Design the hollow rod of an electric cylinder: it carries the thrust from the nut's carrier to the rod end. Take z = 0 at the shoulder in the carrier.

- Carrier: shoulder from 19 mm diameter outward, M25 x 0.75 internal thread from z = 1.5 to 7.7, then a 25.35 mm pilot bore to z = 10.7.
- Rod end: its collar seats at z = 354.5; its spigot, M23 x 1, reaches 13 mm back.
- Outside, the rod slides 304.8 mm through an oil-soaked bronze bush, 25.4 mm bore, and a polyurethane wiper.
- Inside, it clears a turning bushing 21.5 mm in diameter.
- Axial load 2,670 N either way; 2 kg hangs on the rod end, up to 339 mm from the bush.
- Dusty air, 0 to 60 °C, at least 25 km of travel.
- Quantity: 3,000 a year.

Bush and wiper need a smooth surface that won't rust where the wiper keeps it dry. Drawn 304 tube gives that and the long bore in one. Both ends are threaded on a lathe; then the outside is ground to 25.32 mm and polished, 0.08 mm under the bush.

The bore is 22 mm, 0.25 mm a side over the inner bushing, so the wall is 1.66 mm. As a free column 339 mm long it would buckle at 36 kN by Euler's formula, but that means 292 MPa in the wall, and annealed 304 yields at about 205 MPa. Johnson's formula holds here and gives about 21 kN, nearly eight times the load.

The rear has 7 mm of M25 x 0.75 thread and a relief, 23.9 mm in diameter and 1.2 mm long. The ground outside then enters the carrier's pilot and sets the tube true. The relief is the thinnest section: 68 mm², or 39 MPa at 2,670 N. At the front, M23 x 1 leaves a 64 mm² ring for the rod end's collar, pressed with 41 MPa. This bore is 15 mm deep, two pitches past the spigot.

CAD program (CadQuery, mm):

```python
"""Thrust tube."""

import cadquery as cq

BREAK = 0.3
TUBE_THREAD, SPIGOT_THREAD = (25, 0.75), (23, 1)
SLEEVE_BORE = 25.4
TUBE_D, TUBE_BORE, TUBE_L, TUBE_THREAD_L, TUBE_RELIEF = SLEEVE_BORE - 0.08, 22, 354.5, 7, (23.9, 1.2)
ROD_SPIGOT_L = 13


def drill_depth(thread, depth):
    """Depth of the threaded bore: two pitches past the spigot."""
    return depth + 2 * thread[1]


d, (relief_d, relief_l) = TUBE_THREAD[0], TUBE_RELIEF
result = (
    cq.Workplane("XY")
    .circle(d / 2).extrude(TUBE_THREAD_L)
    .faces("<Z").chamfer(BREAK)
    .union(cq.Workplane("XY", origin=(0, 0, TUBE_THREAD_L)).circle(relief_d / 2).extrude(relief_l))
    .union(
        cq.Workplane("XY", origin=(0, 0, TUBE_THREAD_L + relief_l))
        .circle(TUBE_D / 2).extrude(TUBE_L - TUBE_THREAD_L - relief_l)
        .faces(">Z").chamfer(BREAK)
    )
    .cut(cq.Workplane("XY").circle(TUBE_BORE / 2).extrude(TUBE_L))
    .cut(
        cq.Workplane("XY", origin=(0, 0, TUBE_L))
        .circle(SPIGOT_THREAD[0] / 2).extrude(-drill_depth(SPIGOT_THREAD, ROD_SPIGOT_L))
    )
)
```
